At a robot's elbow a soft cable guard of 35 mm ends at a flat plate. A slit rubber insert sits in the plate's 34 mm hole, with a 42 mm head that stands 16.5 mm above the plate. This part must press the head down by 1.5 mm, so that the rubber grips the guard and the 16 mm bundle of wires inside it. The plate has M4 threads 27.5 mm to either side of the hole's centre, and an 18 mm slot from the hole to its edge, square to the line of the threads. The part has to go on over wires that already carry their plugs. Keep within 36 mm of the centre. 1,200 are made a year.

The part works like the follower of a stuffing box: a cup that shortens the rubber until it squeezes inward. The cup is 42 mm wide and 15 mm deep, which takes 1.5 mm off the 16.5 mm head once the flange lies on the plate. A lip with a 37 mm mouth presses on the rubber and leaves 1 mm round the guard.

An 18 mm slot runs from the middle out through the wall and lets the 16 mm bundle in from the side. It lies square to the screws, in line with the plate's slot.

The shape is round apart from that slot, so I turn it from 6061-T6 bar, then drill, slot and paint it. The body is 47 mm across, which just clears the M4 heads. The flange is 63 mm across and 4 mm thick.

The part in CadQuery (millimetres):

```python
"""Elbow gland."""

import cadquery as cq

M4_CLEAR = 4.5
LEAD_IN = 0.5

CONDUIT_D = 35
ELBOW_HOLE = 34
GLAND_SLOT = 18
GLAND_ROOM = 15
INSERT_LEDGE = 4

HEIGHT = GLAND_ROOM + 3
FLANGE = 4
flange_r = (ELBOW_HOLE + 29) / 2
neck_r = (ELBOW_HOLE + 13) / 2
room_r = (ELBOW_HOLE + 2 * INSERT_LEDGE) / 2
mouth_r = (CONDUIT_D + 2) / 2

# (radius, level), with a lead-in on every edge that stands out
half_section = [
    (flange_r - LEAD_IN, 0),
    (flange_r, LEAD_IN),
    (flange_r, FLANGE - LEAD_IN),
    (flange_r - LEAD_IN, FLANGE),
    (neck_r, FLANGE),
    (neck_r, HEIGHT - LEAD_IN),
    (neck_r - LEAD_IN, HEIGHT),
    (mouth_r + LEAD_IN, HEIGHT),
    (mouth_r, HEIGHT - LEAD_IN),
    (mouth_r, GLAND_ROOM + LEAD_IN),
    (mouth_r + LEAD_IN, GLAND_ROOM),
    (room_r, GLAND_ROOM),
    (room_r, LEAD_IN),
    (room_r + LEAD_IN, 0),
]
body = cq.Workplane("XZ").polyline(half_section).close().revolve(360, (0, 0), (0, 1))

# screw holes
screw_r = (ELBOW_HOLE + 21) / 2
screw_holes = (
    cq.Workplane("XY", origin=(0, 0, -1))
    .pushPoints([(0, screw_r), (0, -screw_r)])
    .circle(M4_CLEAR / 2)
    .extrude(FLANGE + 2)
)

# slot for the wires, between centres at x = 10 and x = 40
wire_slot = (
    cq.Workplane("XY", origin=(0, 0, -1))
    .center(25, 0)
    .slot2D(30 + GLAND_SLOT, GLAND_SLOT)
    .extrude(HEIGHT + 2)
)

result = body.cut(screw_holes).cut(wire_slot)
```
